On a tractor's hitch, each lift rod ends in a fork that holds a lower link. This pin joins the two.

- The fork's cheeks are 15.9 mm thick and 39 mm apart, 70.8 mm over all. The link between them is a bar 38.1 mm thick. All are bored 25 mm.
- The joint swings with every lift and must never be squeezed tight.
- Load across the pin: 18 kN on each side with a full implement, and 36 kN if all of it hangs on one link.
- It must not work loose by vibration, yet come out in the field with hand tools.
- It is in soil and wet crop, and gets no regular grease.
- Twenty a year.

Bending sets the steel. Each cheek takes half of 36 kN, and with the load spread over the bar the lever is 27.4 - 9.5 = 17.9 mm. That gives 322 Nm, or 211 N/mm² in a 25 mm pin. Mild steel would be close to yield with any shock on top, so I take 42CrMo4, turned and zinc-plated against rust.

The shank is 24.94 mm thick and 71.8 mm long, 1 mm more than the fork's full width. A head of 37 x 8 mm stops it on one side. On the other it steps down to an M20 thread, 27 mm long, for a self-locking nut. The nut seats on the pin's own shoulder, so that it can be pulled tight without squeezing the fork. A shoulder level with the fork's face would leave no play, and a fork even 0.1 mm over width would be squeezed. That is what the extra 1 mm is for.

A groove 5 mm wide and 16.4 mm across at the thread's root lets the thread finish clear of the shoulder. It lies outside the fork, where the pin carries no bending.

The pin is loose in its bores, so with a plain round head it would turn with the self-locking nut and could be neither tightened nor undone with spanners. The head therefore has two flats 30 mm across, the same size as the nut, for a second spanner.

The model, in build123d:

```python
"""Foot pin."""

from build123d import *

T16 = 15.88
SLIP = 0.06
JAW = 26
BALL_W = 45
FOOT_JAW = 39
TOP_W = 51


def stepped(start, *lands):
    """Points (radius, z) of a stepped round; each land is (diameter, the z at which it ends)."""
    return [(d / 2, z) for (d, end), begin in zip(lands, (start, *(z for _, z in lands))) for z in (begin, end)]


def turned(outside, inside=None, edge=0.5):
    """A body of revolution about z, with its outer corners chamfered."""
    line = outside + (inside or [(0, outside[0][1]), (0, outside[-1][1])])[::-1]
    line = [p for p, q in zip(line, line[1:] + line[:1]) if p != q]
    broken = []
    for a, b, c in zip(line[-1:] + line, line, line[1:] + line[:1]):
        before, after = Vector(b) - Vector(a), Vector(c) - Vector(b)
        size = min(edge, 0.45 * before.length, 0.45 * after.length)
        square = b[0] and before.normalized().cross(after.normalized()).Z > 0.99
        broken += [Vector(b) - before.normalized() * size, Vector(b) + after.normalized() * size] if square else [Vector(b)]
    with BuildPart() as part:
        with BuildSketch(Plane.XZ):
            Polygon(*broken, align=None)
        revolve(axis=Axis.Z)
    return part.part


def sleeve(bore, d, start, end, edge=0.5):
    return turned(stepped(start, (d, end)), stepped(start, (bore, end)), edge)


def built_up(solids, hollows=()):
    with BuildPart() as part:
        add(list(solids))
        if hollows:
            add(list(hollows), mode=Mode.SUBTRACT)
    return part.part


PIN_THREAD, RELIEF, RELIEF_D = 27, 5, 16.4
PIN_PLAY = 1  # the shank is longer than the fork is wide, so that the nut can't squeeze the fork
HEAD_FLATS = 30  # the same size as the nut


def relieved(blank, *starts):
    """With a relief groove at the root of each M20 thread."""
    return built_up([blank], [sleeve(RELIEF_D, 21, z, z + RELIEF, 0.25) for z in starts])


def pin_blank(d, grip):
    return turned(stepped(-grip - PIN_THREAD, (20, -grip), (d - SLIP, 0), (37, 8)), edge=1)


def flatted(blank):
    """With two flats on the head, for a spanner."""
    return built_up([blank], [Pos(x, -20, -1) * Solid.make_box(10, 40, 10) for x in (HEAD_FLATS / 2, -HEAD_FLATS / 2 - 10)])


CLEVIS_GRIP, FOOT_GRIP, LINK_GRIP, TOP_GRIP = (gap + 2 * T16 for gap in (JAW, FOOT_JAW, BALL_W + 1, TOP_W + 1))
d = 25
grip = FOOT_GRIP + PIN_PLAY

result = flatted(relieved(pin_blank(d, grip), -grip - RELIEF))
```
